The drawer of a small reflow oven needs a catch that holds it shut and lets go at a pull of 5 to 15 N. It works on a steel tab at the drawer's rear and mounts on the oven's rear panel.

Two M3 studs stand on the panel's inner face, one 10 mm above the other. Measure from that face and from the lower stud. With the drawer shut, the tab's top edge is 8 mm below the stud, and the tab stands 11.7 to 13.2 mm in front of the panel. Sideways it reaches from 1.5 mm on one side of the studs' line to 6.5 mm on the other. It arrives from the front, and its height varies by up to 1 mm between ovens.

Insulation leaves 25 mm of room in front of the panel. The tab gets hot, up to about 200 °C. The catch must also earth the drawer while it is shut. The panel is painted, but its face is masked bare where the catch sits. Yearly need: 3,000.

One bent leaf does the whole job: it rises over the tab, drops in front of it and pulls it in. The blank is laser-cut from 0.4 mm spring-hard 301, 8 mm wide, then bent and tumbled. It stays uncoated, because it carries the earth contact.

The lead slopes at 16° over 10 mm. Its tip starts about 1 mm above the tab, so the tab slides under it. The nose hangs 1.6 mm below the tab's top edge. Behind it a steeper flank, at 40°, rests on the tab's front edge. With the drawer shut the leaf is still lifted 1.1 mm there, so it keeps drawing the drawer in.

I estimate a release force of 7 to 11 N and a stress of 620 MPa, both still to be tested. Soft stainless would yield at that stress. The inside bend radius is 1.6 mm, four thicknesses, so that the hard strip doesn't crack. Upright slots give 2.4 mm of height setting on the studs.

The part in build123d (millimetres):

```python
"""Catch spring. A leaf on the rear panel. The drawer's tab lifts its nose, which then drops in front of it.

The panel's inner face lies at y = 254, with the oven's front toward -y; the lower stud stands at x = 0, z = 31."""

import math
from build123d import *

STEEL = 1.0
CLEAR = {2: 2.4, 2.5: 2.9, 3: 3.4, 3.5: 4, 4: 4.5}
DEPTH = 255
BACK_Y = DEPTH - STEEL
CATCH_T = 0.4
CATCH_R = 1.6
CATCH_W = 8
CATCH_STUD_Z = (31, 41)
CATCH_SETTING = 2.4
CATCH_ARM_Z, CATCH_NOSE_Y, CATCH_NOSE_Z, CATCH_LEAD = 24, 240, 21.2, 10
CATCH_LEAD_ANGLE = 16
CATCH_HOLD_ANGLE = 40
CATCH_KNEE_Y = CATCH_NOSE_Y + (CATCH_ARM_Z - CATCH_NOSE_Z) / math.tan(math.radians(CATCH_HOLD_ANGLE))


def folded(corners, t, radius=None):
    """Section of a sheet that runs along the corners and lies to their left."""
    line, radius = [Vector(*c) for c in corners], radius or t
    ways = [(b - a).normalized() for a, b in zip(line, line[1:])]
    lefts = [Vector(-w.Y, w.X) for w in ways]
    other = [p + (a + b) * (t / (1 + a.dot(b))) for p, a, b in zip(line, lefts[:1] + lefts, lefts + lefts[-1:])]
    with BuildSketch() as section:
        Polygon(*line, *other[::-1], align=None)
        for k in range(1, len(line) - 1):
            inner, outer = (other[k], line[k]) if ways[k - 1].cross(ways[k]).Z > 0 else (line[k], other[k])
            fillet(section.vertices().sort_by_distance(inner)[0], radius)
            fillet(section.vertices().sort_by_distance(outer)[0], radius + t)
    return section.sketch


def across(y):
    """The upright plane at y, with x and z as in the product; its normal points to the front."""
    return Plane.XZ.offset(-y)


nose = Vector(CATCH_NOSE_Y, CATCH_NOSE_Z)
tip = nose + Vector(-CATCH_LEAD, 0).rotate(Axis.Z, -CATCH_LEAD_ANGLE)
corners = [tip, nose, (CATCH_KNEE_Y, CATCH_ARM_Z), (BACK_Y, CATCH_ARM_Z), (BACK_Y, CATCH_STUD_Z[-1] + CATCH_W / 2)]
with BuildPart() as spring:
    extrude(Plane.YZ * folded(corners, CATCH_T, CATCH_R), CATCH_W / 2, both=True)
    with BuildSketch(across(BACK_Y)), Locations([(0, z) for z in CATCH_STUD_Z]):
        SlotCenterToCenter(CATCH_SETTING, CLEAR[3], rotation=90)
    extrude(amount=CATCH_T, mode=Mode.SUBTRACT)

result = spring.part
```
